- Job: turns the small hand of a dial indicator, which counts millimetres. It must make one turn for ten of the pinion that drives it.
- Pinion: 7 teeth, module 0.3, 25 degree pressure angle, profile shift +0.4, 2.85 mm outside. Its axis is 11.16 mm away.
- Shaft: a 1.616 mm seat above a shoulder. The pinion's teeth run from 0.4 mm below that shoulder to 1.6 mm above it.
- A 3.6 mm collar is pressed on next, its underside 1.0 mm above the shoulder.
- A fixed post leaves 10.47 mm of radius free round the shaft.
- Torque: up to 0.31 N mm from a hairspring. It turns slowly, but should add little weight to a light movement.
- Quantity: 50,000 a year.

Ten to one from 7 teeth means 70 teeth. At module 0.3 a normal wheel of that count would be 10.8 mm in radius and would hit the post. It would also be too big for the 11.16 mm centre distance. So I shift the teeth inward by 1.6 modules and make the blank 20.5 mm across. That leaves 0.22 mm to the post, and 0.09 mm or more between tips and roots on both sides of the mesh.

The tooth force is only about 0.03 N, so 1 mm brass C260 is ample, and it fills the space below the collar. I blank the disc, ream the bore to 1.6 mm for a 0.016 mm press fit, and hob the teeth.

Five 4.4 mm round holes take out about 0.65 g. They leave a 1.9 mm rim under the teeth and 2 mm between holes, stiff enough for hobbing.

The model, in FreeCAD:

```python
"""Counter wheel."""

from math import acos, cos, degrees, pi, radians, sin, tan
import FreeCAD as App
import Part
from FreeCAD import Vector


def polar(r, angle):
    return Vector(r * cos(radians(angle)), r * sin(radians(angle)), 0)


MODULE, PRESSURE, BACKLASH = 0.3, 25, 0.015
COUNTER_GEAR = (70, -1.6, 20.5)
WHEEL_T = 1
WHEEL_BORE = 1.6
WINDOW_D = 4.4
WINDOWS = [polar(5.5, 72 * i) for i in range(5)]


def gear(teeth, shift, blank):
    """Involute outline with a tooth on +x."""
    pressure, pitch = radians(PRESSURE), MODULE * teeth / 2
    base, tip, root = pitch * cos(pressure), blank / 2, pitch - MODULE * (1.25 - shift)
    half = (MODULE * (pi / 2 + 2 * shift * tan(pressure)) - BACKLASH) / (2 * pitch) + tan(pressure) - pressure
    start = max(base, root)
    flank = [(r, degrees(half - tan(acos(base / r)) + acos(base / r))) for r in (start, (start + tip) / 2, tip)]
    outline = []
    for i in range(teeth):
        turn = 360 / teeth * i
        rising = [polar(r, turn - a) for r, a in flank]
        falling = [polar(r, turn + a) for r, a in reversed(flank)]
        following = polar(start, 360 / teeth * ((i + 1) % teeth) - flank[0][1])
        outline += [
            Part.Arc(*rising).toShape(),
            Part.LineSegment(rising[-1], falling[0]).toShape(),
            Part.Arc(*falling).toShape(),
            Part.LineSegment(falling[-1], following).toShape(),
        ]
    return Part.Wire(outline)


wheel = Part.Face(gear(*COUNTER_GEAR)).extrude(Vector(0, 0, WHEEL_T))
holes = [Part.makeCylinder(WHEEL_BORE / 2, WHEEL_T)]
holes += [Part.makeCylinder(WINDOW_D / 2, WHEEL_T, p) for p in WINDOWS]
result = wheel.cut(holes)
Part.show(result)
```
